Water must not get behind the flange of a 32 A socket on a portable power distribution board. Design the gasket between flange and wall. All positions are from the socket's axis.
- The flange has a recess 2 mm deep: 72.6 mm square with 4.8 mm corner radii, swelling to a 75 mm circle where that is wider.
- The flat plastic wall has a 52 mm opening for the terminals, which must stay clear.
- Four bosses, 6.3 mm across, stand in the recess on a 60 mm square. They touch the wall when the M4 screws are tight. The screw holes inside them lead through the wall, so they need sealing too. A nylon ring under each screw's head already seals them from the front.
- Under water the socket's axis lies 0.5 m deep, about 5 kPa.
- Mud, rain, -20 to +65 °C.
- We need 4,000 a year.

The gasket has to seal two leak paths from the flange's edge: into the 52 mm opening, and into the four screw holes. It can't stop water that runs in under a screw's head and down inside the boss; the nylon rings do that, so they must not be left out.

It is closed-cell EPDM foam, 3 mm thick. The bosses stop the flange at 2 mm, so the foam is squeezed by (3 - 2) / 3 = 33% however hard the screws are tightened. Water can't soak through closed cells, and foam this soft asks little force from a plastic flange.

The part is flat with straight-cut edges, so a steel-rule die cuts it from sheet.

The outline follows the recess with 0.1 mm of play: a 72.4 mm square with a 74.8 mm circle over it. The boss holes are 6.4 mm. Between each of them and the nearest straight edge 36.2 - 30 - 3.2 = 3 mm of foam remains. This is the narrowest seal, and it keeps water out of the screw holes. At the middle of each side the band is 11.4 mm wide.

The part in OpenSCAD (millimetres):

```openscad
// Flange gasket 32A 3P.

$fn = 96;

GASKET_T = 3;
FLANGE_R = 6;
FLANGE_RIM = 1.2;
FLANGE_SWELL = 1.2;
GASKET_STOP = 6.3;  // boss that carries an M4 screw's force through the gasket
GASKET_PLAY = 0.1;

// 32 A, 3 pole connector
flange = [75, 75];
holes = [60, 60];
barrel = 37.5;
cutout = 52;

eps = 0.01;

// The square flange, moved in by inset; it swells round the barrel, which is as wide as the square.
module flange_outline(inset) {
    r = FLANGE_R - inset;
    offset(r = r)
        square([flange[0] - 2 * FLANGE_R, flange[1] - 2 * FLANGE_R], center = true);
    circle(r = barrel + FLANGE_SWELL - inset);
}

module hole(d) {
    translate([0, 0, -eps])
        cylinder(d = d, h = GASKET_T + 2 * eps);
}

difference() {
    linear_extrude(GASKET_T)
        flange_outline(FLANGE_RIM + GASKET_PLAY);
    hole(cutout);
    for (i = [-1, 1], j = [-1, 1])
        translate([i * holes[0] / 2, j * holes[1] / 2, 0])
            hole(GASKET_STOP + GASKET_PLAY);
}
```
